Our inspection robot runs on a 5 mm mild steel floor plate whose top is 75 mm above the ground. Each front caster is 100 mm high, so its mounting plate has to sit above that floor. Design the piece that holds it there.

Datum: the caster's swivel axis, at the floor plate's top. The caster plate is 60 × 60 × 3 mm with four 5.5 mm holes on a 44 mm square, and its upper face lies 25 mm up. The floor has a round opening of 96 mm about the axis, which the swivelling wheel needs.

Room: a pedestal stands 54 mm inboard, the frame's side is 65 mm outboard, and a bumper plate begins 34 mm ahead. Above, 60 mm is free.

Worst load: 620 N upward, when the front drops off a sill onto one wheel. The wheel trails 24 mm from the swivel axis and may point any way. Indoor use. We need 120 a year.

The caster plate must hang 25 mm above a floor that is open beneath it, so the piece is a small bridge. I cut it from 5 mm S235 by laser and bend it twice; it is then welded to the floor plate, which is the same steel.

The legs stand 92 mm apart inside and 102 outside. That straddles the 96 mm opening, with part of each foot still on the plate at its widest point, and keeps 3 mm from the pedestal. The width of 64 mm covers the caster plate and stays 2 mm clear of the bumper plate.

Those gaps leave no room for an ordinary fillet weld: with a leg of 4 mm along the inboard foot, it would reach 1 mm into the pedestal's place. So the outer lower edge of each foot has a 2 mm bevel along its 64 mm, ground after bending. That still leaves 1 mm of flat foot on the plate at the opening's widest point. The weld fills the bevel, stands out 1 mm at most, and leaves the front ends bare.

With the wheel trailing toward one leg, that leg takes 620 × 72.5/97 = 463 N, 26.5 mm from the nearer screws. That is 12.3 N m on a section of 225 mm³ between the holes, or 55 MPa. Strength would allow thinner sheet, but the four M5 threads are cut straight into the top, and 5 mm gives them a full diameter of engagement without nuts.

The part in build123d (millimetres):

```python
"""Caster tower. Bridges the floor's opening for a front castor, whose plate lies under z = 0."""

from collections import namedtuple
from build123d import *

CUT = Mode.SUBTRACT
FLOOR_Z = 70
FLOOR_T = 5
FLOOR_TOP = FLOOR_Z + FLOOR_T
Caster = namedtuple("Caster", "r trail height width plate")
FRONT_CASTER = Caster(37.5, 24, 100, 25, 60)
CASTER_HOLES = 44
TOWER_HALF = 46
TOWER_W = 64
WELD_BEVEL = 2  # takes the weld at each foot: a fillet of 4 would foul the pedestal
PITCH = {2: 0.4, 2.5: 0.45, 3: 0.5, 4: 0.7, 5: 0.8, 6: 1, 8: 1.25}  # ISO metric coarse


def facing(at, way, x=None):
    """A place whose z points along way."""
    return Location(Plane(at, x_dir=x, z_dir=way) if x else Plane(at, z_dir=way))


def spots(points, z, way=1):
    """Places at height z that look up (way 1) or down (-1)."""
    return [facing((*p, z), (0, 0, way), (1, 0, 0)) for p in points]


def corners(length, width, at=(0, 0)):
    return [(at[0] + i * length / 2, at[1] + j * width / 2) for i in (-1, 1) for j in (-1, 1)]


FRONT = (0, -1, 0)
RIGHT = (1, 0, 0)


def outline(points, radius=0):
    """A polygon; a third number at a corner, or radius for all, rounds it."""
    with BuildSketch() as sketch:
        turn = sum(a[0] * b[1] - a[1] * b[0] for a, b in zip(points, [*points[1:], points[0]]))
        Polygon(*[p[:2] for p in (points if turn > 0 else points[::-1])], align=None)
        for p in points:
            if r := (p[2] if len(p) > 2 else radius):
                fillet(sketch.vertices().sort_by_distance((*p[:2], 0))[0], r)
    return sketch.sketch


def prism(sketch, z0, z1, mode=Mode.ADD, plane=Plane.XY):
    """Extrudes a sketch on the plane from z0 to z1."""
    return extrude(sketch.moved(plane.offset(z0).location), z1 - z0, dir=plane.z_dir, mode=mode)


def turned(profile, mode=Mode.ADD):
    """Revolves (diameter, z) corners about z; a third number chamfers that corner."""
    corner, points = [Vector(p[0] / 2, 0, p[1]) for p in profile], []
    for k, p in enumerate(profile):
        near = (corner[k - 1], corner[(k + 1) % len(corner)])
        points += [corner[k] + (q - corner[k]).normalized() * p[2] for q in near] if len(p) > 2 else [corner[k]]
    add(Solid.revolve(Face(Wire.make_polygon(points)), 360, Axis.Z), mode=mode)


def tapped(places, d, depth, through=False):
    """Thread at its major diameter; a blind one is drilled three pitches deeper."""
    core, bottom = d - PITCH[d], -depth - 3 * PITCH[d]
    with Locations(*places):
        turned([(0, 0), (d, 0), (d, -depth), *([(0, -depth)] if through else [(core, -depth), (core, bottom), (0, bottom)])], CUT)


def folded(path, thickness, radius):
    """The section of a bent sheet: path is one face, and the metal lies to its left."""
    points = [Vector(p) for p in path]
    ways = [(b - a).normalized() for a, b in zip(points, points[1:])]
    lefts = [Vector(-w.Y, w.X) for w in ways]
    face, other = [path[0]], [tuple(points[0] + lefts[0] * thickness)[:2]]
    for k in range(1, len(path) - 1):
        turns_left = ways[k - 1].cross(ways[k]).Z > 0
        mitre = (lefts[k - 1] + lefts[k]) * (thickness / (1 + lefts[k - 1].dot(lefts[k])))
        face.append((*path[k], radius + thickness * turns_left))
        other.append((*tuple(points[k] + mitre)[:2], radius + thickness * (not turns_left)))
    return outline([*face, path[-1], tuple(points[-1] + lefts[-1] * thickness)[:2], *other[::-1]])


PLAN_XZ = Plane((0, 0, 0), x_dir=RIGHT, z_dir=FRONT)  # sketch x, z; its own z is -y
CASTER_SCREWS = corners(CASTER_HOLES, CASTER_HOLES)

foot = FLOOR_TOP - FRONT_CASTER.height
with BuildPart() as part:
    prism(folded([(-TOWER_HALF, foot), (-TOWER_HALF, 0), (TOWER_HALF, 0), (TOWER_HALF, foot)], FLOOR_T, FLOOR_T), -TOWER_W / 2, TOWER_W / 2, plane=PLAN_XZ)
    chamfer([e for e in part.edges() if e.center().Z < foot + 0.01 and abs(e.center().X) > TOWER_HALF + FLOOR_T - 0.01], WELD_BEVEL)  # the feet's outer lower edges
    tapped(spots(CASTER_SCREWS, FLOOR_T), 5, FLOOR_T, True)

result = part.part
```
